- Job: the stiff middle of a horse bit's mouthpiece. It carries three rolling barrels and joins two arms.
- Datum: the middle of its axis.
- Barrels: centres at 0 and ±17.5 mm, 14 mm long, bore 6.8 mm. They slide on over the ends. Their rims are then rolled in at 30° over the last 1 mm, to a 5.9 mm opening. They must spin freely, with about 0.5 mm of end float.
- Arms: ball sockets of 6.7 mm centred at ±30.3 mm, each closed afterwards to a 5.6 mm throat 2.1 mm inboard. Behind each lies a 5.3 mm bore, reaching 15.5 mm outboard of the socket's centre.
- Motion: each arm turns freely and tilts 5° any way, then must stop firmly.
- Loads: 7.2 N m of bending in the middle, 5.7 N m at each socket's centre; 2 kN of pull.
- Environment: saliva and rinsing.
- Quantity: 3,000 a year.

Bending decides the material. The throat has to let the neck tilt 5°, which holds the neck to about 5 mm. There 7.2 N m gives 590 MPa, so I use hard-drawn 301 stainless with a yield of about 950 MPa. At 4 mm it would see 1,150 MPa.

It is one turned rod, 90.6 mm long. The three journals are 6.6 mm across, which gives 0.2 mm of play. Each is 11.8 mm long between 30° shoulders that match the rolled rims.

A 6.6 mm ball at each end passes through the barrels' bores and is held by 0.5 mm a side at the throat. Behind it a 15 mm tail tapers from 5 to 2.7 mm, and its rounded end meets the bore at about 5°. Bearing some 14 mm from the ball, it presses with 5.7 N m / 14 mm ≈ 410 N. The taper follows the falling moment.

Corners and roots have R1, to ease the stress and suit a common insert.

The part in OpenSCAD (millimetres):

```openscad
// Core.

$fn = 96;

BARREL_L = 14;
GAP = 3.5;
NECK_D = 5;
NECK_R = 1;
SOCKET_D = 6.7;
BALL_D = SOCKET_D - 0.1; // the balls, and the journals under the barrels
JOURNAL_L = 11.8;
CONE = 30; // the journals' shoulders, as the barrels' rolled rims
LIP = 2.3;
TAIL_L = 15; // from the ball's centre
TAIL_D = 2.7; // across the tail's end
BARREL_PITCH = BARREL_L + GAP;
BALL_X = BARREL_PITCH + BARREL_L / 2 + GAP + LIP;
SLOPE = tan(CONE);

module journal_section() {
    top = JOURNAL_L / 2;
    base = top + BALL_D / 2 / SLOPE;
    polygon([[-base, 0], [base, 0], [top, BALL_D / 2], [-top, BALL_D / 2]]);
}

// Rounds the inner corners, then the outer ones.
module fillet(r) {
    offset(r = r) offset(delta = -r)
        offset(r = -r) offset(delta = r)
            children();
}

// Half the core's section: three journals, and at each end a ball with a tapered tail. Only the necks show.
module core_section() {
    neck = NECK_D / 2;
    end = BALL_X + TAIL_L;
    intersection() {
        fillet(NECK_R) {
            polygon([
                [-end, -TAIL_D / 2],
                [-BALL_X, -neck],
                [BALL_X, -neck],
                [end, -TAIL_D / 2],
                [end, TAIL_D / 2],
                [BALL_X, neck],
                [-BALL_X, neck],
                [-end, TAIL_D / 2]
            ]);
            for (x = [-BALL_X, BALL_X])
                translate([x, 0]) circle(d = BALL_D);
            for (x = [-BARREL_PITCH, 0, BARREL_PITCH])
                translate([x, 0]) journal_section();
        }
        translate([-end - 1, 0]) square([2 * end + 2, BALL_D]);
    }
}

rotate([0, -90, 0])
    rotate_extrude()
        rotate(-90) core_section();
```
